Design the screw that moves the pusher of a syringe pump. x = 0 is the inner side of the left bearing.

- Left bearing: bore 8 mm, 6 mm wide, takes thrust both ways. Beyond it come a 1.5 mm spacer and a pulley of bore 8, from x = −7.5 to −23.5, with an M4 set screw at −11.
- Right bearing: the same size, from x = 181.5, carries no thrust.
- Room ends at x = −24 and 189.5. The pusher's hole is 11 mm.
- The nut, cut to match your thread, works between x = 6 and 168. It grips from one side only, held in by a 14.4 N spring.

The screw must deliver 157 N from 255 N mm and survive a 300 N stall either way. One turn is 6,000 motor microsteps, each of which may move the pusher 0.2 micrometre at most. Without power the pusher must stay put. Spills and 70% ethanol reach the screw. We order 1,000 a year.

With 6,000 steps a turn, a 1 mm lead gives 0.17 micrometre a step. On a 10 mm screw its lead angle is about 1.9°, so any friction above 0.034 holds the pusher without power. Reaching 157 N takes an efficiency of only 157 × 1 / (2π × 255) = 10%.

The thread is nearly square, 0.55 mm deep, with flanks leaning 5°. At 157 N they push the one-sided nut out with 157 × tan 5° = 13.7 N, less than its spring. Flanks of 30° would give 91 N.

I turn it from 303 stainless, which cuts freely and suits the wet place. The thread runs from x = 5.5 to 175.5, past both ends of the nut's travel. Grooves of 8.6 mm diameter, below the 8.9 mm root, let the tool run out.

The 8 mm journals leave shoulders of 28 mm², so a stall presses with 300 / 28 = 11 MPa. The right shoulder stops 0.5 mm short of its bearing, which stays free of thrust. A milled flat, 7 mm long, takes the pulley's set screw, which must also hold a stall in withdrawal; that is to be tested.

CAD program (FreeCAD, mm):

```python
"""Lead screw, drawn upright: z here is the brief's x, from the same zero."""

import math
import FreeCAD as App
import Part
from FreeCAD import Vector

SPAN = 273
EDGE_BREAK = 0.4
END_L = 25.5
HOLDER_L = 66
END_X = END_L - SPAN / 2
HOLDER_X = SPAN / 2 - HOLDER_L
JOURNAL_D = 8
END_GAP = 0.5
SCREW_D, LEAD, SCREW_L, LAND, RELIEF_L, RELIEF_D = 10, 1, HOLDER_X - END_X - END_GAP, 2.5, 3, 8.6
THREAD_ANGLE, THREAD_TIP, THREAD_DEPTH = 10, 0.48, 0.55  # modified square form of screw and half nut alike, greased
DRIVE_END, FREE_END, SCREW_FLAT, SCREW_FLAT_X = 23, 7, 3.5, (-14.5, -7.5)


def turned(*profile):
    """A round body about z, from radii and heights."""
    points = [Vector(x, 0, z) for x, z in profile]
    face = Part.Face(Part.makePolygon(points + points[:1]))
    return face.revolve(Vector(0, 0, 0), Vector(0, 0, 1), 360)


def thread_groove(root, mouth, turns):
    """The thread's right-hand groove, between two radii."""
    tip = THREAD_TIP / 2
    wide = tip + abs(mouth - root) * math.tan(math.radians(THREAD_ANGLE / 2))
    profile = [(root, -tip), (mouth, -wide), (mouth, wide), (root, tip)]
    helices = [Part.makeHelix(LEAD, LEAD, x).translated(Vector(0, 0, z)).Edges[0].Curve for x, z in profile]
    sides = [a.makeRuledSurface(b).toShape() for a, b in zip(helices, helices[1:] + helices[:1])]
    points = [Vector(x, 0, z) for x, z in profile]
    cap = Part.Face(Part.makePolygon(points + points[:1]))
    faces = [side.translated(Vector(0, 0, n * LEAD)) for n in range(turns) for side in sides]
    groove = Part.Compound(faces + [cap, cap.translated(Vector(0, 0, turns * LEAD))])
    groove.sewShape()
    return Part.Solid(groove.Shells[0])


j, r, g, c, end = JOURNAL_D / 2, SCREW_D / 2, RELIEF_D / 2, EDGE_BREAK, SCREW_L + FREE_END
first, last = LAND + RELIEF_L, SCREW_L - LAND - RELIEF_L
turns = round((last - first) / LEAD) + 1

groove = thread_groove(r - THREAD_DEPTH, r + 0.1, turns)
groove.translate(Vector(0, 0, first - LEAD / 2))
threaded = Part.makeCylinder(r, last - first, Vector(0, 0, first)).cut(groove)

screw = turned((0, -DRIVE_END), (j - c, -DRIVE_END), (j, c - DRIVE_END), (j, 0), (r, 0), (r, LAND), (g, LAND), (g, first), (0, first))
free_end = turned((0, last), (g, last), (g, SCREW_L - LAND), (r, SCREW_L - LAND), (r, SCREW_L), (j, SCREW_L), (j, end - c), (j - c, end), (0, end))
screw = screw.fuse([threaded, free_end])

# for the pulley's set screw
flat = Part.makeBox(2, JOURNAL_D, SCREW_FLAT_X[1] - SCREW_FLAT_X[0], Vector(SCREW_FLAT, -JOURNAL_D / 2, SCREW_FLAT_X[0]))
screw = screw.cut(flat)

result = screw
Part.show(result)
```
